The rear end of a robot joint needs a removable cover over its drive board. Fitters open it to reach the wiring and free the brake. People work beside the arm, so it must have no sharp edges, and the joint is IP54.

Heights are from the joint's output face. The housing is Ø122 with a flared rim of Ø123.8. The rim lies in a plane tilted 15°, at 122.5 mm on the axis and rising towards the side port. Inside the rim is a Ø118 rebate, 2.5 mm deep. A foam gasket on the rim is to be held at 1.3 mm.

Three posts with M3 threads end at 150.6 mm, at radius 49 and 60°, 180° and 300° from the port. The board is Ø106 and its parts stay below the post tops. The whole joint may be up to 165 mm long. Allow for 9,000 covers a year.

A cover of this shape, needed 9,000 times a year, is moulded. PC-ABS takes knocks and insulates the board. The wall is 2.8 mm, and the drum has 1° of draft so that it leaves the tool.

The posts set the height. Three seats inside rest on them at 150.6 mm and are 3.4 mm thick under the screw heads, which hold the gasket gap at 1.3 mm without relying on screw feel. The heads sit in round pockets, below the flat top face at 158 mm. An M3 × 8 screw then has 4.6 mm in the post. The pocket floors lie at 154 mm, so a socket head, 3 mm high, ends at 157 mm, 1 mm below the top. A top bevelled down by 3 mm at two sides would leave the heads at the 60° and 300° posts up to 0.4 mm proud. Water that stays in a pocket meets two clamped faces, under the head and on the post, before it reaches the board.

The lower edge follows the 15° rim. A bead about Ø124.4 and 4.5 mm high stiffens it and covers the gasket. Inside, a thin Ø117.6 lip dips 1.5 mm past the rim into the rebate, which centres the cap and shields the foam. The drum's upper edge is rounded by 5 mm for the people beside it.

Once fitted, the cap shows no sharp edge. The rims of the screw pockets and the bead's lower outer edge are rounded by 0.5 mm; without that, the bead's edge would be as keen as 75° opposite the port. The round leaves 2.9 mm of flat beside the lip for the gasket. The top is plain and the pockets are closed, because a raised panel, bevels and pockets open to the side would all add edges to round.

The model, in build123d:

```python
"""Large cap."""

from math import cos, radians, sin, tan
from types import SimpleNamespace
from build123d import *

CLEAR = {2: 2.4, 2.5: 2.9, 3: 3.4, 4: 4.5, 6: 6.6, 8: 9}
DRAFT = 1
MODULE_SIZES = dict(
    name=("Large", "Small"),
    barrel_d=(122, 78),
    port_d=(119, 76),
    port_z=(75, 56),
    port_x=(65.5, 46.5),
    arch_z=(38, 29),  # crown of the arched step in the barrel
    rim_z=(122.5, 88.5),  # middle of the slanted rim
    top_z=(158, 116),
    cap_round=(5, 2),
    neck_d=(114, 72.6),  # carries the sliding ring and the rubber ring
    spigot_d=(113, 72),
    coupling_pcd=(100, 63),
    coupling_screw=(4, 3),
    coupling_length=(14, 12),
    coupling_group=(6, 5),  # screws in each of the two groups
    coupling_step=(20, 30),
    keyhole_d=(8.6, 6.8),
    twist=(9, 12),
    port_hub_r=(17, 12),  # inner radii of the port's two ring ribs
    port_ring_r=(41, 25),
    port_floor_r=(58.9, 38),
    window_w=(16, 12),
    window_z=(106, 74),
    reducer=(25, 14),  # hat-type strain wave unit
    ratio=(121, 101),
    reducer_d=(110, 70),
    reducer_pcd=(102, 64),
    reducer_screw=(4, 3),
    reducer_count=(12, 8),
    reducer_length=(35, 25),
    output_pcd=(77, 44),
    output_count=(16, 8),
    output_length=(25, 16),
    ring_d=(85, 50),
    ring_z=(4, 3),
    ring_w=(10, 6.5),
    gear_d=(62, 36),
    race_d=(88, 53),
    race_w=(21, 13.5),
    brim_t=(3.5, 2.5),
    front_t=(4, 3),
    oring=((66, 1.5), (37, 1)),
    shaft_d=(25, 20),
    shaft_bore=(17, 12),
    bearing=(6805, 6804),
    bearing_d=(37, 32),
    stator_d=(88, 54),
    rotor_d=(50, 32),  # the rear bearing passes through the stator
    stack=(26, 15),
    winding=(7, 3.5),
    sleeve_t=(4, 3),
    rib_w=(7, 6),
    deck_z=(95.5, 61.5),  # seat of the rear plate
    room_d=(115, 72),
    rear_d=(112, 69),
    rear_pcd=(100, 61),
    rear_screw_angle=(45, 22.5),
    rear_length=(14, 12),
    clip_root_d=(23.9, 19),  # DIN 471
    shim_d=(35, 28),  # DIN 988
    brake_force=(155, 30),  # N on two dry bronze discs (friction 0.3): the joint slips at 170 and 22 N m, between rated and peak
    pin_r=(32, 25),  # brake pin
    guide_d=(10, 6),  # the large joints' pin runs in a hardened bush
    dowel_angles=((90, 270), (90, 230)),  # of the encoder plate
    post_r=(49, 30),
    cap_post=(18, 10),
    board_d=(106, 68),
    tube_d=(15, 10),
    tube_bearing=(6702, 6700),
    tube_bearing_d=(21, 15),
    hub_d=(32, 26),
    motor_watts=(700, 100),
    motor_amps=(12, 2),  # without end; 19 and 3.5 at peak torque
    motor_wire=("AWG16", "AWG22"),
    rated=(133, 13.5),  # N m
    peak=(207, 34),
    speed=(223, 237),  # degrees a second
)
RIM_SLANT = 15
REBATE = 2
RECESS = 5
FLANGE_BACK = 1
STATOR_LEDGE = 1.5
REAR_T = 6.5
BEARING_W = 7
REAR_SPIGOT = 3
SEAL_W = 4
SEAL_LAND = 2
CLIP_T = 1.2
CLIP_GAP = 0.9
SHIM_T = 0.5
WAVE_T = 2.5
DISC_T = 1.5
DISC_FLAT = 0.8
STAR_T = 2
PIN_ANGLE = 265
PIN_RELIEF_D = 8
SOLENOID_EARS = 19
READER_ANGLE = 205
READER_T = 7
READER_SCREWS = 15
READ_GAP = 0.5
PEG_SPAN = 7
MAGNET_H = 5.5
MAGNET_LIFT = 0.5
LOW_POST = 12
MID_POST = 15
POST_ANGLE = 60
PLATE_T = 2
BOARD_T = 1.6
NOTCH_DEPTH = 7
TUBE_WALL = 1
HUB_SCREWS = 6
TUBE_GAP = 2
TAB_BEND = 2
CAP_WALL, CAP_BEAD, CAP_BEAD_H, CAP_POCKET_D, CAP_POCKET_H, CAP_LIP, CAP_EDGE = 2.8, 1.2, 4.5, 6.5, 4, 1.5, 0.5
GASKET_GAP = 1.3


def polar(radius, angle):
    return radius * cos(radians(angle)), radius * sin(radians(angle))


def bolt_circle(pcd, count, start=0.0):
    return [polar(pcd / 2, start + 360 / count * k) for k in range(count)]


def module(column):
    """One size of module, with the stations that follow from its sizes."""
    m = SimpleNamespace(**{key: pair[column] for key, pair in MODULE_SIZES.items()})
    group = [90 + m.coupling_step * (k - (m.coupling_group - 1) / 2) for k in range(m.coupling_group)]
    m.coupling_angles = group + [a + 180 for a in group]
    m.coupling_holes = [polar(m.coupling_pcd / 2, a) for a in m.coupling_angles]
    m.coupling_thread = m.coupling_length - RECESS - FLANGE_BACK + 1.2
    m.reducer_holes = bolt_circle(m.reducer_pcd, m.reducer_count, 180 / m.reducer_count)
    m.housing_thread = m.reducer_screw + 4.5
    m.output_holes = bolt_circle(m.output_pcd, m.output_count, 180 / m.output_count)
    m.output_sink = m.reducer_screw + 0.2
    m.rear_holes = [polar(m.rear_pcd / 2, a + s * m.rear_screw_angle) for a in (0, 180) for s in (1, -1)]
    m.post_holes = bolt_circle(2 * m.post_r, 3, POST_ANGLE)
    m.hub_holes = bolt_circle(m.hub_d - 6.5, HUB_SCREWS, 30)
    m.pin_at = polar(m.pin_r, PIN_ANGLE)
    m.dowel_holes = [polar(m.post_r, a) for a in m.dowel_angles]
    m.pin_relief = m.pin_r + PIN_RELIEF_D / 2 > m.stator_d / 2 - STATOR_LEDGE
    m.magnet_seat_d, m.magnet_d, m.disc_flats = m.shaft_d - 2, m.shaft_d + 6, m.shaft_d - 2 * DISC_FLAT
    m.reader_r = m.magnet_d / 2 + READ_GAP + READER_T / 2
    m.solenoid_holes = [tuple(Vector(m.pin_r, s * SOLENOID_EARS / 2).rotate(Axis.Z, PIN_ANGLE))[:2] for s in (1, -1)]
    m.reader_holes = [tuple(Vector(m.reader_r, s * READER_SCREWS / 2).rotate(Axis.Z, READER_ANGLE))[:2] for s in (1, -1)]
    m.reader_pegs = [tuple(Vector(m.reader_r, s * PEG_SPAN / 2).rotate(Axis.Z, READER_ANGLE))[:2] for s in (1, -1)]
    m.oring_z = m.ring_z - 0.8 * m.oring[1]
    m.race_z = m.ring_z + m.ring_w
    m.brim_z = m.race_z + 1 + m.race_w
    m.front_z = m.brim_z + m.brim_t
    m.seat_z = m.front_z + m.front_t
    m.front_bearing_z = m.seat_z - 2.5
    m.seal_z = m.front_bearing_z - SEAL_LAND - SEAL_W
    m.stack_z = m.front_bearing_z + BEARING_W + 1 + m.winding
    m.ledge_z = m.stack_z + m.stack
    m.ledge_d = m.stator_d - 2 * STATOR_LEDGE
    m.rear_bearing_z = m.deck_z - REAR_SPIGOT
    m.rear_top = m.deck_z + REAR_T
    m.clip_z = m.rear_top + CLIP_GAP
    m.disc_z = m.clip_z + CLIP_T + SHIM_T + WAVE_T
    m.flats_z = m.disc_z - 1
    m.star_z = m.disc_z + DISC_T
    m.top_clip_z = m.star_z + STAR_T + DISC_T
    m.plate_z = m.rear_top + LOW_POST
    m.plate_top = m.plate_z + PLATE_T
    m.magnet_z = m.plate_top + MAGNET_LIFT
    m.shaft_top = m.magnet_z + MAGNET_H
    m.board_z = m.plate_top + MID_POST
    m.post_top = m.board_z + BOARD_T + m.cap_post
    m.tube_top, m.tube_bore = m.board_z - TUBE_GAP, m.tube_d - 2 * TUBE_WALL
    m.tab_r = m.board_d / 2 - NOTCH_DEPTH + PLATE_T
    m.tab_root = m.tab_r - PLATE_T - TAB_BEND
    m.nose_d, m.nose_flats, m.collar_d = m.shaft_d - 2, m.shaft_d - 4, m.shaft_d + 3
    m.rebate_d = m.barrel_d - 2 * REBATE
    m.port = Plane((m.port_x, 0, m.port_z), x_dir=(0, 0, 1), z_dir=(1, 0, 0))
    m.rim = Plane.XY.offset(m.rim_z).rotated((0, -RIM_SLANT, 0))
    return m


LARGE = module(0)


def lean(height, angle=DRAFT):
    """What a diameter loses to draft over a height."""
    return 2 * height * tan(radians(angle))


def broken(corners):
    """Radius and z of a turned outline given as (diameter, z) or (diameter, z, chamfer)."""
    spots, points = [Vector(c[0] / 2, c[1]) for c in corners], []
    for k, corner in enumerate(corners):
        sides = (spots[k - 1], spots[(k + 1) % len(spots)])
        points += [spots[k] + (side - spots[k]).normalized() * corner[2] for side in sides] if len(corner) > 2 else [spots[k]]
    return [(p.X, p.Y) for p in points]


def half_section(corners, plane=Plane.XY):
    """The sketch to revolve about the plane's z."""
    with BuildSketch(Plane(plane.origin, x_dir=plane.x_dir, z_dir=-plane.y_dir)) as section:
        Polygon(*broken(corners), align=None)
    return section.sketch


def annulus(outside, inside, z=0.0):
    with BuildSketch(Plane.XY.offset(z)) as face:
        Circle(outside / 2)
        if inside:
            Circle(inside / 2, mode=Mode.SUBTRACT)
    return face.sketch


def circles(plane, points, d):
    with BuildSketch(plane) as faces:
        with Locations(*points):
            Circle(d / 2)
    return faces.sketch


def level(z, up=True):
    """A face at height z that looks up or down."""
    return Plane((0, 0, z), x_dir=(1, 0, 0), z_dir=(0, 0, 1 if up else -1))


def drill(plane, points, d, depth):
    """Holes into the part that is being built."""
    extrude(circles(plane, points, d), amount=-depth, mode=Mode.SUBTRACT)


def cap_form(m, wall):
    """The cap's outside, or with a wall its inside: a flat-topped drum, cut away round at each post."""
    low = m.rim_z - m.barrel_d / 2 * tan(radians(RIM_SLANT)) - CAP_LIP - 1
    top = m.top_z - wall
    foot_d = m.barrel_d - 0.8 - 2 * wall
    with BuildPart() as form:
        revolve(half_section([(0, low), (foot_d, low), (foot_d - lean(top - low), top), (0, top)]), Axis.Z)
        fillet(form.edges().sort_by(Axis.Z)[-1], max(m.cap_round - wall, 1))
        width, floor = (CAP_POCKET_D + 4, m.post_top) if wall else (CAP_POCKET_D, m.top_z - CAP_POCKET_H)
        extrude(circles(level(floor), m.post_holes, width), amount=8, taper=-3, mode=Mode.SUBTRACT)
    return form.part


def cap_outside(m):
    seat = m.rim.offset(GASKET_GAP)
    with BuildPart() as bead:
        with Locations((0, 0, m.rim_z)):
            Cone(m.barrel_d / 2 + CAP_BEAD + 0.3, m.barrel_d / 2 + CAP_BEAD - 0.3, 60)
        split(bisect_by=seat.offset(CAP_BEAD_H), keep=Keep.BOTTOM)
        fillet(bead.edges().filter_by(GeomType.ELLIPSE), 1.4)
    with BuildPart() as outside:
        add(cap_form(m, 0))
        add(bead.part)
        split(bisect_by=seat, keep=Keep.TOP)
        flat = outside.faces().filter_by(GeomType.PLANE).sort_by(Axis.Z)
        fillet([*flat[0].edges(), *flat[-1].inner_wires().edges()], CAP_EDGE)  # the bead's lower edge and the pockets' rims
    return outside.part


m = LARGE

with BuildPart() as lip:
    extrude(annulus(m.rebate_d - 0.4, 0, m.deck_z), amount=m.post_top - m.deck_z - 1)
    split(bisect_by=m.rim.offset(-CAP_LIP), keep=Keep.TOP)
with BuildPart() as part:
    add(cap_outside(m))
    add(lip.part)
    add(cap_form(m, CAP_WALL), mode=Mode.SUBTRACT)
    drill(level(m.top_z), m.post_holes, CLEAR[3], m.top_z - m.post_top)

result = part.part
```
